Two of these, side by side, form the forked end of a rod that pulls a pallet AGV's fork wheels down.

- Datum: the 22 mm pin at the lever; x along the line of pull, z up.
- The pair carries 35 kN, pulsing with every lift.
- The lever between them needs 30 mm. The fork's ribs stand 76 mm apart, round the pair.
- On each side of the lever a 29 mm spacer sits on its heel pin, in the plane of the bar. Its centre is at x −30, z −20 when lowered, and swings under the 22 mm pin to x 2, z −36 at full lift.
- At x 530 to 590 both are welded to a block 30 mm wide and 40 mm deep, centred on the line.
- The fork's top begins over the rod at x 227. At full lift its underside there is only 5 mm above the line of pull, and 20 mm at x 500. Nearer the pin, slots let the rod through.
- Lowered, the line is 70 mm above the floor at the pin and 42 mm at x 590. Keep 20 mm clear of the floor.
- 800 a year.

Two straight bars of 15 × 8 mm would carry the load at 146 MPa, but pass only 1 mm under the fork's top, too little for a welded frame. So this one bows down. From about x 90 to 260 it lies between z 1 and −31, which leaves 4 mm above it at full lift and some 27 mm to the floor when lowered.

The bow costs bending. Two bars of 15 × 32 mm see 36 MPa of tension, and 35 kN × 15 mm / 5,120 mm³ = 103 MPa on top. That calls for S355, and for curves of 60 and 200 mm radius instead of corners.

The eye has a 20 mm radius, so 9 mm of metal beside the pin carries 65 MPa. Toward the block the bar returns to the line and narrows to 26 mm. The block then stands 7 mm proud above and below, which is room for the weld fillets.

The bars are plasma cut, and the pin holes are reamed in line after welding. Under the eye the bar clears the heel pin's spacer by only 0.9 mm at full lift, and a plasma-cut edge can stand that far out. So after reaming, that edge is ground back to the drawn outline wherever it stands proud. The spacer swings round the 22 mm pin, so a template on a plug in the reamed hole shows where to grind.

CAD program (CadQuery, mm):

```python
"""Rod bar. Bowed down so that it stays under the top of the fork at full lift; two carry 35 kN at 140 MPa."""

from math import asin, atan2, cos, degrees, hypot, radians, sin
import cadquery as cq

LEAD = 0.5  # lead-in of bores
ROD_PIN = 22
BAR_T = 15
BAR_DEPTH = 32
BLOCK_AT = 530
BLOCK_LENGTH = 60


def polar(radius, angle, about=(0, 0)):
    return about[0] + radius * cos(radians(angle)), about[1] + radius * sin(radians(angle))


def lobes(plane, *circles):
    """An outline that runs like a belt, anticlockwise, round circles (x, y, radius); a negative radius is a hollow."""
    headings = []
    for (x0, y0, r0), (x1, y1, r1) in zip(circles, circles[1:] + circles[:1]):
        headings.append(degrees(atan2(y1 - y0, x1 - x0) - asin((r1 - r0) / hypot(x1 - x0, y1 - y0))))
    runs = []
    for k, (x, y, r) in enumerate(circles):
        sweep = (headings[k] - headings[k - 1]) % 360 - (360 if r < 0 else 0)
        runs.append([polar(r, headings[k - 1] - 90 + sweep * part, (x, y)) for part in ((0, 0.5, 1) if r else (0,))])
    return chained(plane, runs)


def chained(plane, runs):
    """Joins points and three-point arcs by straight lines into a closed outline."""
    last = runs[-1][-1]
    outline = cq.Workplane(plane).moveTo(*last)
    for run in runs:
        if hypot(run[0][0] - last[0], run[0][1] - last[1]) > 1e-6:
            outline = outline.lineTo(*run[0])
        if len(run) == 3:
            outline = outline.threePointArc(run[1], run[2])
        last = run[-1]
    return outline.close()


end, low = BLOCK_AT + BLOCK_LENGTH, 1 - BAR_DEPTH
# under the eye, ground to this outline after reaming: the heel pin's spacer passes 0.9 mm from it
bar = (
    lobes("XZ", (-7, 4, 16.5), (0, 0, 20), (90, low + 60, 60), (260, low + 200, 200), (478, -213, -200), (end, -13, 0), (end, 13, 0),
          (478, -187, 200), (260, 201, -200), (92, 61, -60), (0, 1, 20))
    .moveTo(0, 0)
    .circle(ROD_PIN / 2)
    .extrude(BAR_T / 2, both=True)
)
# the rims of the bore, the smallest circles of the bar
bar = bar.edges("%CIRCLE").edges(cq.selectors.RadiusNthSelector(0)).chamfer(LEAD)

result = bar
```
